- Job: closes the rear end of a servo motor over its encoder and carries the encoder's socket.
- Datum: the motor's flat rear face and the shaft axis; depths run backward.
- Motor side: a spigot of 70.9 mm diameter, 5 mm high, with an O-ring round it. Three M3 threads, 7 mm deep, on an 88 mm circle, one of them opposite the socket.
- Socket side: a gasketed plate, 40 x 40 mm, with M3 clearance holes on a 31 mm square. Its gasket bears 61 mm from the axis, centred 21 mm deep. Leads pass through the middle.
- Inside: encoder parts of 67 mm diameter to 12 mm deep and 48 mm to 22 mm deep, then a loop of leads to 36 mm deep.
- Environment: IP65, case at about 105 °C.
- 3,000 a year.

The cap is a deep cup with a side opening, sealed on two faces. At 3,000 a year a die casting in A380 gives that shape in one piece, with a slide for the socket boss. Only the joint face, bore, boss face and threads are machined.

- The cup is 42 mm deep with a 3 mm floor, so the lead loop has about 3 mm to spare.
- A 71 mm bore, 5.5 mm deep, takes the spigot and squeezes the O-ring. Its mouth is tapered to let the ring in.
- Three ears, 8 mm thick, reach the M3 threads outside the seal.
- The boss is 40 mm wide, like the plate. Its opening is a cross, which leaves a post in each corner for an M3 thread while the leads keep a wide way through.
- A pocket in the boss's roof and small cores beside it avoid thick metal.
- Cup and boss have 0.8° of draft outside.

The model, in CadQuery:

```python
"""Encoder cap. z = 0 is the outside of its floor and z runs toward the motor, whose rear face lies at z = 42; the socket side faces -y."""

from math import cos, radians, sin, sqrt, tan
import cadquery as cq

CAP_H = 42
STOCK = 0.5  # left on the castings for machining
CLEAR = {2.5: 2.9, 3: 3.4, 4: 4.5, 5: 5.5}
PITCH = {2.5: 0.45, 3: 0.5, 4: 0.7, 5: 0.8, 6: 1}
TAP_DRILL = {2.5: 2.05, 3: 2.5, 4: 3.3, 5: 4.2, 6: 5}
SEAT_D = 71
SEAT_H = 5
CAP_D, CAP_DRAFT, CAP_WALL = 76.5, 0.8, 3
EAR_PCD, EAR_W, EAR_T, EAR_ANGLE = 88, 9, 8, 90
CHEEK_X, CHEEK_Y, CHEEK_D = 20, -34, 13  # the rim swells on both sides of the boss
BOSS_W, BOSS_OUT, BOSS_ROOM, BOSS_ARM = 40, 61, 34, 25
SIGNAL_Z = 21
PLATE_SCREWS = 31


def polar(radius, angle):
    return radius * cos(radians(angle)), radius * sin(radians(angle))


def bolt_circle(pcd, count, start):
    return [polar(pcd / 2, start + k * 360 / count) for k in range(count)]


def lean(height, draft):
    return height * tan(radians(draft))


def side(out, z):
    """A workplane that faces the socket side, this far out from the axis."""
    return cq.Workplane("XZ", origin=(0, -out, z))


def turned(points):
    """The solid of revolution about z with this (radius, z) section."""
    return cq.Workplane("XZ").polyline(points).close().revolve(360, (0, 0, 0), (0, 1, 0))


def core_pin(*profile):
    """What a core pin leaves free: (radius, z) along its flank."""
    return turned([(0, profile[0][1]), *profile, (0, profile[-1][1])])


def drill_depth(size, depth):
    return depth + 3 * PITCH[size]


def tapped(size, depth):
    """A blind tapped hole, downward from z = 0, with the drill's point."""
    core, floor = TAP_DRILL[size] / 2, drill_depth(size, depth)
    return turned([(0, 0), (size / 2, 0), (size / 2, -depth), (core, -depth), (core, -floor), (0, -floor - lean(core, 20))])


def placed(tool, points):
    """Copies of a tool at the points of a workplane."""
    return points.eachpoint(lambda loc: tool.val().moved(loc), True)


EARS = bolt_circle(EAR_PCD, 3, EAR_ANGLE)


def bored(profile, clear):
    """What a boring tool takes out along a profile, open past its mouth by clear."""
    (r, mouth), floor = profile[0], profile[-1][1]
    return turned([(0, mouth + clear), (r, mouth + clear), *profile, (0, floor)])


CAP_SEAT = [(SEAT_D / 2 + 0.4, CAP_H), (SEAT_D / 2, CAP_H - 1), (SEAT_D / 2, CAP_H - SEAT_H - 0.5), (SEAT_D / 2 - 1.5, CAP_H - SEAT_H - 0.5)]
CAP_ROOM = [(0, CAP_H + STOCK), (SEAT_D / 2 - 0.3, CAP_H + STOCK), (SEAT_D / 2 - 1.4, CAP_WALL), (0, CAP_WALL)]
PLATE_THREAD = 7


def cap_casting():
    top, out = CAP_H + STOCK, BOSS_OUT + STOCK

    # the round cap runs into the boss with corners of radius 2
    r, corner = CAP_D / 2, 2
    corner_x = BOSS_W / 2 + corner
    corner_y = -sqrt((r + corner) ** 2 - corner_x**2)
    rim_x, rim_y = corner_x * r / (r + corner), corner_y * r / (r + corner)
    casting = (
        cq.Workplane("XY", origin=(0, 0, top))
        .moveTo(BOSS_W / 2, -out - 2)
        .lineTo(BOSS_W / 2, corner_y)
        .tangentArcPoint((rim_x, rim_y), relative=False)
        .threePointArc((0, r), (-rim_x, rim_y))
        .tangentArcPoint((-BOSS_W / 2, corner_y), relative=False)
        .lineTo(-BOSS_W / 2, -out - 2)
        .close()
        .extrude(-top, taper=CAP_DRAFT)
    )
    casting = casting.cut(side(out, 0).rect(200, 200).extrude(10))
    casting = casting.faces("<Z").edges("not <Y").fillet(1)

    # three ears, and the rim's cheeks
    ears = (
        cq.Workplane("XY", origin=(0, 0, top))
        .polarArray(EAR_PCD / 2 - EAR_W / 2, EAR_ANGLE, 360, 3)
        .slot2D(2 * EAR_W, EAR_W)
        .extrude(-(EAR_T + STOCK), taper=2)
    )
    cheeks = (
        cq.Workplane("XY", origin=(0, 0, top))
        .pushPoints([(-CHEEK_X, CHEEK_Y), (CHEEK_X, CHEEK_Y)])
        .circle(CHEEK_D / 2)
        .extrude(-(EAR_T + STOCK), taper=2)
    )
    casting = casting.union(ears).union(cheeks)
    casting = casting.cut(turned(CAP_ROOM).edges("<Z").fillet(2))

    # the lead's way through the boss leaves a post in each corner
    way = (
        cq.Sketch()
        .rect(BOSS_ROOM, BOSS_ARM)
        .push([(0, -0.5)])
        .rect(BOSS_ARM, BOSS_ROOM - 3)
        .reset()
        .clean()
        .vertices()
        .fillet(1.15)
        .reset()
    )
    casting = casting.cut(side(out, SIGNAL_Z).placeSketch(way).extrude(-(out - CAP_D / 3), taper=1.3))

    # a pocket thins the boss's roof
    pocket = cq.Sketch().rect(BOSS_ARM, BOSS_OUT - CAP_WALL - CAP_D / 2).vertices().fillet(2).reset()
    casting = casting.cut(
        cq.Workplane("XY", origin=(0, -(CAP_D / 2 + BOSS_OUT - CAP_WALL) / 2, top))
        .placeSketch(pocket)
        .extrude(-4, taper=5)
    )

    cheek_holes = [(way * (CHEEK_X - 2.5), CHEEK_Y - 2) for way in (-1, 1)]
    casting = casting.cut(placed(core_pin((1.6, top - 6.5), (2, top)), cq.Workplane("XY").pushPoints(cheek_holes)))
    ear_pin = core_pin((CLEAR[3] / 2, CAP_H - EAR_T), (CLEAR[3] / 2 + 0.4, top))
    return casting.cut(placed(ear_pin, cq.Workplane("XY").pushPoints(EARS)))


cap = (
    cap_casting()
    .cut(cq.Workplane("XY", origin=(0, 0, CAP_H)).rect(200, 200).extrude(10))
    .cut(side(BOSS_OUT, 0).rect(200, 200).extrude(10))
    .cut(bored(CAP_SEAT, 1))
    .cut(placed(tapped(3, PLATE_THREAD), side(BOSS_OUT, SIGNAL_Z).rarray(PLATE_SCREWS, PLATE_SCREWS, 2, 2)))
)

result = cap
```
